- Drives the hollow input shaft of a robot joint's reducer, at up to 3,840 rpm and with frequent reversals.
- Belt: HTD 5M, 9 mm wide, from a 30-tooth pulley; the reduction is 4:3. Its middle runs 7 mm from the shaft's shoulder. The other pulley guides the edge away from the shoulder.
- Shaft: 45.06 mm, with a 5 mm key standing 2 mm proud. A retaining ring sits 12.5 mm from the shoulder.
- Torque: 3.4 Nm at peak, both ways, without any play.
- It goes in with the reducer through a 70 mm hole. Fixed screws are then driven in past it; their heads lie outside a 72 mm circle.
- Indoors, behind seals. 40 a year.

The ratio asks for 40 teeth, which gives 62.5 mm over the tips. At the pitch line 3.4 Nm is only 107 N of belt pull, so 6061 aluminium is strong enough and keeps the inertia low. The body is turned, the grooves are milled and the keyway is broached.

A key alone would rattle at each reversal. The bore is therefore 45.00 mm and shrinks onto the shaft with 0.06 mm. Aluminium needs about 56 K of heating to open that far, where steel would need about 110 K.

The hub is 12.5 mm long, from shoulder to retaining ring. It has an 11 mm toothed face and a single 1.5 mm flange on the shoulder's side. That flange is 67.3 mm across, so it passes the 70 mm hole and leaves the way to the screws free. About 4 mm of metal remains between keyway and tooth grooves. The tooth tips are rounded to 0.5 mm to spare the belt.

CAD program (CadQuery, mm):

```python
"""Pulley 5M 40."""

import math
import cadquery as cq

# HTD 5M belt
pitch, line, back, groove, depth, corner, face, flange = 5, 0.57, 1.6, 1.6, 2.2, 0.5, 11, 1.5
teeth, d = 40, 45
c = 0.3
w, in_hub = 5, 2.3  # Key 5x5x12

r = round(teeth * pitch / (2 * math.pi) - line, 2)
h = flange + face
to = d / 2 + in_hub  # how far the keyway reaches from the axis

toothed = (
    cq.Sketch()
    .circle(r)
    .parray(r - depth + groove, 0, 360, teeth)
    .circle(groove, mode="s")
    .reset()
    .vertices()
    .fillet(corner)
)
rim = cq.Workplane("XY").workplane(offset=flange).placeSketch(toothed).extrude(face)
keyway = cq.Workplane("XY").box(to, w, h, centered=(False, True, False))

result = (
    cq.Workplane("XY")
    .circle(r + back + 0.8)
    .extrude(flange)
    .union(rim)
    .cut(cq.Workplane("XY").circle(d / 2).extrude(h))
    .edges("%CIRCLE")
    .filter(lambda e: abs(e.radius() - d / 2) < 1e-3)
    .chamfer(c)
    .cut(keyway)
)
```
